- Tray that carries a toy's solar panel on a ball joint and connects its two leads.
- Datum: the ball's centre; z toward the panel.
- Ball: 6 mm, on a 3.4 neck. The arm behind it is 3.8 wide and must fold flat under the tray. The child fits the tray by hand.
- Panel: 49 x 21 mm, 3.4 thick. Its edge is a 1 mm board; the epoxy dome starts 0.9 in. Slid in by the child, then held.
- On the panel's back, near one end: two pads 4 wide, 12 apart.
- Two sprung tabs, 4 wide and 0.15 thick, 2.6 high as fitted, slide in from that end and lift the panel lightly.
- One 2.2 x 6.5 screw pins each tab; screws vary by ±0.8 in length and must never touch the panel.
- Outdoors, splashed. 100,000 a year.

The panel slides in from one open end, so the tray is a 52 x 23.8 mm ABS channel. Five lips overlap the board's edge and stay clear of the dome. A latch between two slots in the floor springs up 0.8 mm behind the panel.

Two jaws under the floor form a 5.8 mm seat, 0.2 tighter than the ball. Their 4.2 mm slit runs across the tray's width, so the arm can swing down flat, between two more tabs.

Each screw's head seats in its boss, and its point ends 1.2 mm short of the panel. The longest screw still leaves 0.4 mm while the tabs hold the panel up. But a finger can press the panel 0.25 mm down onto the floor, and with a gap of only 1 mm that screw would then touch it, by 0.05 mm. With 1.2 mm (`TAG_SCREW_GAP`) the longest screw clears the pressed panel by 0.15 mm, and the shortest still reaches 0.45 mm past the tab. The point only pins the tab; the tab's own spring makes contact. A trough with a ramp supports each tab.

Lips and ball seat are undercuts. Windows in the floor let steel through from the opposite mould half, so the mould opens straight.

The model, in CadQuery:

```python
"""Panel holder."""

import cadquery as cq
from math import atan2, cos, degrees, radians, sqrt, tan

DRAFT = 0.6  # on walls, ribs and bosses
GRIP = 0.2  # interference across a clip, jaw, tab or crush rib: twice what mouldings scatter
LEAD_IN = 0.3
RIB_T = 1
PILOT_D = 1.8
SCREW_HEAD_ROOM = 4.6
SCREW_L = 6.5
BALL_D = 6
TRAY_X, TRAY_Z, TRAY_L, TRAY_W, TRAY_H, TRAY_WALL, TRAY_FLOOR = 7, 4, 52, 23.8, 5.3, 1.2, 1.3
JAW_D, JAW_END, JAW_SLIT, JAW_MOUTH, BRIDGE_W = 8.6, -2.6, 4.2, 5.3, 2
LIP_Y, LIP_L, LIP_W, LIP_T, PANEL_PLAY = 11, 5, 0.9, 1.3, 0.25
TAG_BOSS_Y, TAG_PITCH, TAG_BOSS_D, TAG_BOSS_END = -21.2, 12, 6.8, -3.2
TAG_SCREW_GAP = 1.2  # from the lifted panel to the point of a screw whose head is seated; such screws are 0.8 longer or shorter at most, and a finger presses the panel down by its play
LATCH_L, LATCH_SLOT_W, LATCH_H = 10, 1.3, 0.8
FORK_L, FORK_END, FOOT_D, FOOT_HOLE_D, FOOT_AT = 5, -2, 3.6, 1.6, (5, 13.5)
PANEL_L = 49
PANEL_BOARD = 1
TAG_W = 4
TAG_L = 5
TAG_T = 0.15
LEAF_ROOT = 2
LEAF_H = 2.6
LEAF_RISE = 30
LEAF_FALL = 4
LEAF_TOE_L = 7
LEAF_R = 1
PANEL_Z = TRAY_Z + TRAY_FLOOR
PANEL_Y = -TRAY_L / 2 + TRAY_WALL + 0.1 + PANEL_L / 2
TAG_X = (TRAY_X - TAG_PITCH / 2, TRAY_X + TAG_PITCH / 2)  # plus, minus
JAW_THROAT = -sqrt((BALL_D - GRIP) ** 2 - JAW_MOUTH**2) / 2
PANEL_SEAT = PANEL_Z + PANEL_PLAY  # the tabs' leaves lift the panel against its lips
TAG_Z = PANEL_SEAT - LEAF_H
TAG_SCREW_Z = PANEL_SEAT - TAG_SCREW_GAP - SCREW_L
LIP_Z = PANEL_SEAT + PANEL_BOARD
SIDES = (-1, 1)


def lean(height, draft=DRAFT):
    """How far a drafted wall moves in over that height."""
    return abs(height) * tan(radians(draft))


def about(middle, size):
    return middle - size / 2, middle + size / 2


def Block(x, y, z, draft=DRAFT):
    """A drafted block that spans x and y at z[0], and narrows by its draft toward z[1]."""
    length, width, height = abs(x[1] - x[0]), abs(y[1] - y[0]), abs(z[1] - z[0])
    inset = lean(height, draft)
    way = 1 if z[1] > z[0] else -1
    foot = cq.Plane((sum(x) / 2, sum(y) / 2, z[0]), (1, 0, 0), (0, -way, 0))  # its y runs toward z[1]
    return cq.Workplane(foot).wedge(
        length, height, width, inset, inset, length - inset, width - inset, centered=(True, False, True)
    )


def Post(d, z, draft=DRAFT):
    """A round boss or hole of diameter d at z[0], which narrows by its draft toward z[1]."""
    height = abs(z[1] - z[0])
    way = 1 if z[1] > z[0] else -1
    post = cq.Solid.makeCone(
        d / 2, d / 2 - lean(height, draft), height, cq.Vector(0, 0, z[0]), cq.Vector(0, 0, way)
    )
    return cq.Workplane(obj=post)


def Mouth(d, z, way, size=LEAD_IN):
    """The lead-in of a hole of diameter d that starts at z and runs up (way 1) or down (-1)."""
    return Post(d + 2 * size, (z, z + way * (size + 0.1)), 45)


def lip_places():
    """Where the lips stand over the panel's edge: x, y and the way that each looks in."""
    inside = TRAY_W / 2 - TRAY_WALL
    sides = [
        cq.Location((TRAY_X - way * inside, y, 0), (0, 0, 90 - 90 * way))
        for way in SIDES
        for y in (-LIP_Y, LIP_Y)
    ]
    return sides + [cq.Location((TRAY_X, TRAY_WALL - TRAY_L / 2, 0), (0, 0, 90))]


def leaf_line():
    """The underside of a tab as it sits, y and z from its hole: the corners at the leaf's root and crest, and its toe."""
    bend = radians(LEAF_RISE + LEAF_FALL) / 2
    crest = LEAF_H - TAG_T - LEAF_R + LEAF_R / cos(bend) * cos(bend - radians(LEAF_FALL))
    run = LEAF_ROOT + lean(crest, 90 - LEAF_RISE)
    return [(LEAF_ROOT, 0), (run, crest), (run + LEAF_TOE_L, crest - lean(LEAF_TOE_L, LEAF_FALL))]


top, port_wall = TRAY_Z + TRAY_H, TRAY_WALL - TRAY_L / 2
seat = BALL_D - GRIP
toe_y, toe_z = leaf_line()[-1]
ramp, bed, under = LEAF_ROOT + 0.7, TAG_Z + toe_z, TAG_Z - RIB_T

# a tab slides in here, from the port end
mouth, end = port_wall + 0.1 - TAG_BOSS_Y, toe_y + 1
trough = (
    cq.Workplane("YZ")
    .polyline(
        [
            (mouth, PANEL_Z),
            (mouth, TAG_Z),
            (ramp, TAG_Z),
            (ramp + lean(bed - TAG_Z, 90 - LEAF_RISE), bed),
            (end, bed),
            (end, PANEL_Z),
        ]
    )
    .close()
    .extrude(TAG_W, both=True)
    .intersect(Block(about(0, TAG_W + 0.3), (mouth, end), (TAG_Z, PANEL_Z), draft=-DRAFT))
)

# under the trough's ramp
gusset = (
    cq.Workplane("YZ")
    .polyline(
        [
            (-TAG_L / 2, TRAY_Z),
            (-TAG_L / 2, under),
            (ramp + 0.3, under),
            (ramp + 0.3 + lean(TRAY_Z - under, 90 - LEAF_RISE), TRAY_Z),
        ]
    )
    .close()
    .extrude(TAG_W, both=True)
    .intersect(Block(about(0, TAG_W + 0.3 + 2 * RIB_T), (-TAG_L / 2, end), (TRAY_Z, under)))
)

tray = Block(about(TRAY_X, TRAY_W), about(0, TRAY_L), (TRAY_Z, top)).cut(
    Block(about(TRAY_X, TRAY_W - 2 * TRAY_WALL + 0.1), (port_wall, TRAY_L), (top, PANEL_Z))
)

lip = Block((-0.3, LIP_W), about(0, LIP_L), (LIP_Z, LIP_Z + LIP_T), draft=3)
lip_window = Block((-0.1, LIP_W + 0.9), about(0, LIP_L + 1), (TRAY_Z, LIP_Z), draft=0)
for place in lip_places():
    tray = tray.union(cq.Workplane(obj=lip.val().moved(place)))
    tray = tray.cut(cq.Workplane(obj=lip_window.val().moved(place)))

for x in TAG_X:
    at = (x, TAG_BOSS_Y, 0)  # a screw seats in each boss, and its point pins a lead's tab
    tray = (
        tray.union(Post(TAG_BOSS_D, (TRAY_Z, TAG_BOSS_END)).translate(at))
        .union(gusset.translate(at))
        .cut(trough.translate(at))
        .cut(Post(SCREW_HEAD_ROOM, (TAG_BOSS_END, TAG_SCREW_Z)).translate(at))
        .cut(Post(PILOT_D + lean(TAG_Z - TAG_SCREW_Z), (TAG_SCREW_Z, TAG_Z)).translate(at))
        .cut(Mouth(PILOT_D, TAG_SCREW_Z, 1).translate(at))
        .cut(Block(about(x, TAG_W + 0.5), (-TRAY_L, port_wall + 0.3), (TRAY_Z, PANEL_SEAT + 0.3), draft=3))
        .cut(Block(about(x, LATCH_SLOT_W), (TRAY_L / 2 - LATCH_L, TRAY_L), (TRAY_Z, PANEL_Z), draft=0))
    )

# the latch's barb
catch = PANEL_Y + PANEL_L / 2 + 0.3
barb = (
    cq.Workplane("YZ", origin=(TRAY_X, 0, 0))
    .polyline(
        [
            (catch, PANEL_Z),
            (TRAY_L / 2, PANEL_Z),
            (catch + 0.3, PANEL_Z + LATCH_H),
            (catch, PANEL_Z + LATCH_H),
        ]
    )
    .close()
    .extrude((TAG_PITCH - TAG_W) / 2 - 0.3, both=True)
)
tray = tray.union(barb)

# two jaws take the ball
jaws = (
    Post(JAW_D, (TRAY_Z, JAW_END))
    .cut(Block(about(0, 2 * JAW_D), about(0, JAW_SLIT + 0.1), (JAW_END, TRAY_Z)))
    .union(Block(about(0, JAW_SLIT), about(0, BRIDGE_W), (TRAY_Z, seat / 2 - 0.3), draft=0))
)
tray = (
    tray.union(jaws)
    .cut(cq.Workplane("XY").sphere(seat / 2))
    .cut(Post(JAW_MOUTH + 1, (JAW_END, JAW_THROAT), degrees(atan2(0.5, JAW_THROAT - JAW_END))))
)

# windows over the jaws
windows = Post(seat, (0, PANEL_Z), -DRAFT).cut(
    Block(about(0, 2 * JAW_D), about(0, BRIDGE_W), (0, PANEL_Z), draft=0)
)
tray = tray.cut(windows)

for side in SIDES:  # the folded arm lies in this fork
    edge = TRAY_X + TRAY_W / 2
    tray = tray.union(
        Block(
            (edge - FORK_L, edge),
            (side * JAW_SLIT / 2, side * (JAW_SLIT / 2 + TRAY_WALL)),
            (TRAY_Z, FORK_END),
        )
    )

foot_at = (*FOOT_AT, 0)
tray = tray.union(Post(FOOT_D, (TRAY_Z, FORK_END)).translate(foot_at)).cut(
    Post(FOOT_HOLE_D, (FORK_END, TRAY_Z - RIB_T)).translate(foot_at)
)

result = tray
```
